- One of four posts that hold the control box of a welding positioner beside its stand. 2,400 a year.
- The box's 1.2 mm wall must stand 34 mm off the stand's 4 mm side plate, clear of a pivot screw that protrudes 16 mm.
- Both sheets have 6.6 mm holes. An M6 × 12 screw comes through each of them into the post.
- The posts form a rectangle, 77 mm wide and 128 mm high.
- The box weighs about 4 kg, with its centre some 50 mm beyond its wall.
- The posts also connect the stand to the box's protective earth.
- The plate's screw is tightened first. The post must not turn when the box's screw follows.

The load is small: 40 N at 84 mm gives 3.4 N m, or 26 N of pull on the upper pair. So the screws set the size, not the strength. A 14 mm round bar leaves 4 mm of metal round an M6 thread and gives a broad seat on the thin box wall.

The bar is bright free-cutting steel, faced to 34 mm and tapped at both ends. Each thread is 12.5 mm deep, because the box's screw reaches 10.8 mm in. The two drillings leave 4 mm of solid metal between them. Steel also carries the earth connection, provided that the seats on both sheets are kept free of paint.

Two flats, 12 mm apart and 7 mm long, take a spanner while the second screw is tightened. They are at the box's end, away from the plate. Both rims are chamfered by 0.5 mm, so the faces sit flat.

The part in build123d (millimetres):

```python
"""Standoff."""

from build123d import *

PITCH = {3: 0.5, 4: 0.7, 5: 0.8, 6: 1, 8: 1.25, 12: 1.75}
CORE = {3: 2.5, 4: 3.3, 5: 4.2, 6: 5, 8: 6.8, 12: 10.2}  # tap drills
EDGE = 0.5  # lead-in chamfer, and the break of an edge that a hand meets
STANDOFF_D, STANDOFF_L, STANDOFF_THREAD, STANDOFF_FLATS, STANDOFF_FLATS_L = 14, 34, 12.5, 12, 7
UP = (Align.CENTER, Align.CENTER, Align.MIN)
CUT = Mode.SUBTRACT


def facing(origin, z_dir, x_dir=None):
    """A place whose z points along z_dir."""
    return Plane(origin=origin, x_dir=x_dir, z_dir=z_dir).location


def rod(diameter, z0, z1, mode=Mode.ADD):
    with Locations((0, 0, min(z0, z1))):
        Cylinder(diameter / 2, abs(z1 - z0), align=UP, mode=mode)


def block(x0, x1, y0, y1, z0, z1, mode=Mode.ADD):
    with Locations(((x0 + x1) / 2, (y0 + y1) / 2, (z0 + z1) / 2)):
        Box(abs(x1 - x0), abs(y1 - y0), abs(z1 - z0), mode=mode)


def tapped(thread, depth):
    """A blind thread down from z = 0, and the drilled room under it."""
    rod(thread, -depth, 0, CUT)
    rod(CORE[thread], -depth - 2.5 * PITCH[thread], 0, CUT)


def break_rims(part, *rims, size=EDGE):
    """Chamfers the circular edges given as (diameter, z)."""
    circles = part.edges().filter_by(GeomType.CIRCLE)
    chamfer([e for e in circles if any(abs(e.radius - d / 2) < 1e-3 and abs(e.center().Z - z) < 1e-3 for d, z in rims)], size)


with BuildPart() as standoff:
    rod(STANDOFF_D, 0, STANDOFF_L)
    break_rims(standoff, (STANDOFF_D, 0), (STANDOFF_D, STANDOFF_L))
    with Locations((0, 0, STANDOFF_L), facing((0, 0, 0), (0, 0, -1))):
        tapped(6, STANDOFF_THREAD)
    with PolarLocations(STANDOFF_FLATS / 2, 2, 90):  # for a spanner
        block(0, STANDOFF_D, -STANDOFF_D, STANDOFF_D, STANDOFF_L - STANDOFF_FLATS_L, STANDOFF_L, CUT)

result = standoff.part
```
